A wind-up motor needs a one-way link: the spring hub drives the gear train in running, and turns freely past it in winding.

Datum: winding axis, z toward the knob. Seen from the knob, the hub winds clockwise and drives anticlockwise.

- Hub: acetal, with 12 ratchet teeth between radii 1.8 and 2.05 mm, z = 0.2 to 1.5, driving faces raked 10°.
- Shaft: 1.5 mm; the gear runs loose on it.
- Idler: acetal, 18 teeth, module 0.3, 20°, profile shift −0.45, 8.4 mm away, z = 0.8 to 2.4. It must turn 38/18 times as fast as this gear.
- Partition at z = 0.2 below. Thrust face of the gear case at z = 3.4 above, in a room of 6.45 mm radius.
- Cam shaft: parallel, 8.3 mm away. Its pinion comes to 6.4 mm from the winding axis, and from z = 2.7 up its gear passes over this one's rim, to 3.8 mm from the axis.
- Torque 5.8 N mm. A pull on the knob sends 30 N from the hub through this part to the thrust face.
- 1,000 winds of five turns each.

We need 100,000 a year.

The ratio and centre distance give 38 teeth at module 0.3, shifted out by 0.45 to match the idler. The gear is 12.2 mm across, 0.36 mm inside its room's wall.

Instead of separate pawls and springs, two straight clicks are moulded inside the rim, half a turn apart. Both meet the 12-tooth ratchet together, so the load is balanced. In running each is pushed end on with 5.8 / 2 / 1.8 = 1.6 N. In winding it lifts 0.25 mm over a length of about 3.9 mm, a strain of 1.5 × 0.6 × 0.25 / 3.9² = 1.5 %. PA6 takes that repeatedly, and it runs well between acetal neighbours.

The web is only a 3 mm wide band, 0.8 mm thick. The open windows beside it let the mould close round the clicks. A 3 mm hub ends at z = 3.3 and passes the 30 N straight to the thrust face, with 0.1 mm of play.

CAD program (FreeCAD, mm):

```python
"""Drive gear. Nylon, between an acetal hub and an acetal idler, and loose on the winding shaft. The hub's ratchet pushes its two clicks end on in the run, and lifts them in winding."""

import math
import FreeCAD as App
import Part
from FreeCAD import Vector

SHAFT_D = 1.5
LEAD = 0.2
PLAY = 0.1
WALL, CASE_X = 1.0, 5.0  # its outer faces lie at plus and minus CASE_X
FLOOR_X = CASE_X - WALL
SPRING_W = 3.0
PART_LO = -FLOOR_X + SPRING_W + 2 * PLAY  # faces of the partition
PART_HI = PART_LO + WALL
THRUST_T = 0.6  # the gear case is this much thicker round the winding shaft, where it takes a pull on the knob
MODULE, PRESSURE, BACKLASH, TOOTH_ROOT_R = 0.3, 20, 0.06, 0.08
SHIFTED_OUT = (0.45, 0.85, 1.6)
DRIVE_TEETH = 38
HUB_D = 3.0
CLUTCH_LO = PART_HI + PLAY
CLUTCH_T, WEB_T = 1.3, 0.8
WEB_LO = CLUTCH_LO + CLUTCH_T
DRIVE_HI = WEB_LO + WEB_T
RATCHET_IN = 1.8
RATCHET_RAKE = 10
RIM_R, CLICK_ROOT_T, CLICK_TIP_T, CLICK_ROOT_R, CLICK_GAP = 4.6, 0.6, 0.45, 0.2, 0.02  # two straight clicks inside the drive gear's rim

O, Z = Vector(0, 0, 0), Vector(0, 0, 1)


def polar(r, angle):
    return Vector(r * math.cos(math.radians(angle)), r * math.sin(math.radians(angle)), 0)


def line(a, b):
    return Part.LineSegment(a, b).toShape()


def arc(a, b, c):
    return Part.Arc(a, b, c).toShape()


def turned(profile):
    """A body of revolution about z through the (radius, z) corners of its outside."""
    corners = [(0, profile[0][1]), *profile, (0, profile[-1][1]), (0, profile[0][1])]
    face = Part.Face(Part.makePolygon([Vector(r, 0, z) for r, z in corners]))
    return face.revolve(O, Z, 360)


def bore(d, mouth, end):
    """The tool for a hole from z = mouth to z = end, with a lead-in at its mouth."""
    return turned([(d / 2 + LEAD, mouth), (d / 2, mouth + math.copysign(LEAD, end - mouth)), (d / 2, end)])


def gear(teeth, form):
    """Involute teeth, the first on +x."""
    (shift, addendum, dedendum), alpha = form, math.radians(PRESSURE)
    pitch = MODULE * teeth / 2
    base, root, tip = pitch * math.cos(alpha), pitch + MODULE * (shift - dedendum), pitch + MODULE * (shift + addendum)
    involute = lambda a: math.tan(a) - a
    thick = MODULE * (math.pi / 2 + 2 * shift * math.tan(alpha)) - BACKLASH / 2
    half = lambda r: math.degrees(thick / (2 * pitch) + involute(alpha) - involute(math.acos(min(base / r, 1))))
    radii = [root + (tip - root) * f for f in (0, 0.2, 0.6, 1)]
    curve = Part.BSplineCurve()
    curve.interpolate([polar(r, half(r)) for r in radii])
    flank = curve.toShape()

    # the root fillet touches the flank and the straight floor of the gap
    up = polar(1, 180 / teeth)
    floor = polar(root, half(root)).dot(up)
    lo, hi = flank.FirstParameter, flank.LastParameter
    end = hi
    for _ in range(50):
        u = (lo + hi) / 2
        t = flank.tangentAt(u)
        out = Vector(-t.y, t.x, 0)
        centre = flank.valueAt(u) + out * TOOTH_ROOT_R
        if centre.dot(up) - floor < TOOTH_ROOT_R:
            lo = u
        else:
            hi = u
    foot = centre - up * TOOTH_ROOT_R
    middle = centre - (up + out).normalize() * TOOTH_ROOT_R
    flank_side = [curve.toShape(u, end), arc(curve.value(u), middle, foot)]
    other_side = [e.mirror(O, Vector(0, 1, 0)) for e in reversed(flank_side)]

    foot_angle = math.degrees(math.atan2(foot.y, foot.x))
    next_foot = polar(foot.Length, 360 / teeth - foot_angle)
    tooth = other_side + [line(polar(tip, -half(tip)), polar(tip, half(tip)))] + flank_side + [line(foot, next_foot)]
    edges = [e.rotated(O, Z, 360 * k / teeth) for k in range(teeth) for e in tooth]
    return Part.Face(Part.Wire(edges))


def click_root(a, b, side):
    """The fillet between the rim and a click's side from a to b: its ends on the click and on the rim, and its middle."""
    along = (b - a).normalize()
    out = Vector(-along.y, along.x, 0) * side
    r = RIM_R - CLICK_ROOT_R
    s = a.dot(out) + CLICK_ROOT_R
    centre = out * s + along * math.sqrt(r**2 - s**2)
    rim = centre * (RIM_R / r)
    middle = centre + (centre * (1 / r) - out).normalize() * CLICK_ROOT_R
    return centre - out * CLICK_ROOT_R, middle, rim


# the room inside the rim, round the two clicks
tip = Vector(-CLICK_GAP, RATCHET_IN + CLICK_GAP, 0)
tip_out = tip + polar(CLICK_TIP_T, 90 + RATCHET_RAKE)
foot_in, middle_in, rim_in = click_root(tip, Vector(-RIM_R, tip.y, 0), 1)
foot_out, middle_out, rim_out = click_root(tip_out, Vector(-RIM_R, tip.y + CLICK_ROOT_T, 0), -1)
click = [
    arc(rim_in, middle_in, foot_in),
    line(foot_in, tip),
    line(tip, tip_out),
    line(tip_out, foot_out),
    arc(foot_out, middle_out, rim_out),
    arc(rim_out, Vector(0, RIM_R, 0), rim_in * -1),
]
room = Part.Face(Part.Wire(click + [e.rotated(O, Z, 180) for e in click]))
room = room.translated(Vector(0, 0, CLUTCH_LO)).extrude(Vector(0, 0, CLUTCH_T))

# the openings on both sides of the web
web = Part.makeBox(2 * (RIM_R + PLAY), HUB_D, WEB_T, Vector(-RIM_R - PLAY, -HUB_D / 2, WEB_LO))
openings = Part.makeCylinder(RIM_R, WEB_T, Vector(0, 0, WEB_LO)).cut(web)

part = gear(DRIVE_TEETH, SHIFTED_OUT).translated(Vector(0, 0, CLUTCH_LO)).extrude(Vector(0, 0, DRIVE_HI - CLUTCH_LO))
part = part.cut(room).cut(openings).removeSplitter()
part = part.fuse(Part.makeCylinder(HUB_D / 2, FLOOR_X - THRUST_T - PLAY - DRIVE_HI, Vector(0, 0, DRIVE_HI)))
part = part.cut(bore(SHAFT_D + PLAY, WEB_LO, FLOOR_X))

result = part
Part.show(result)
```
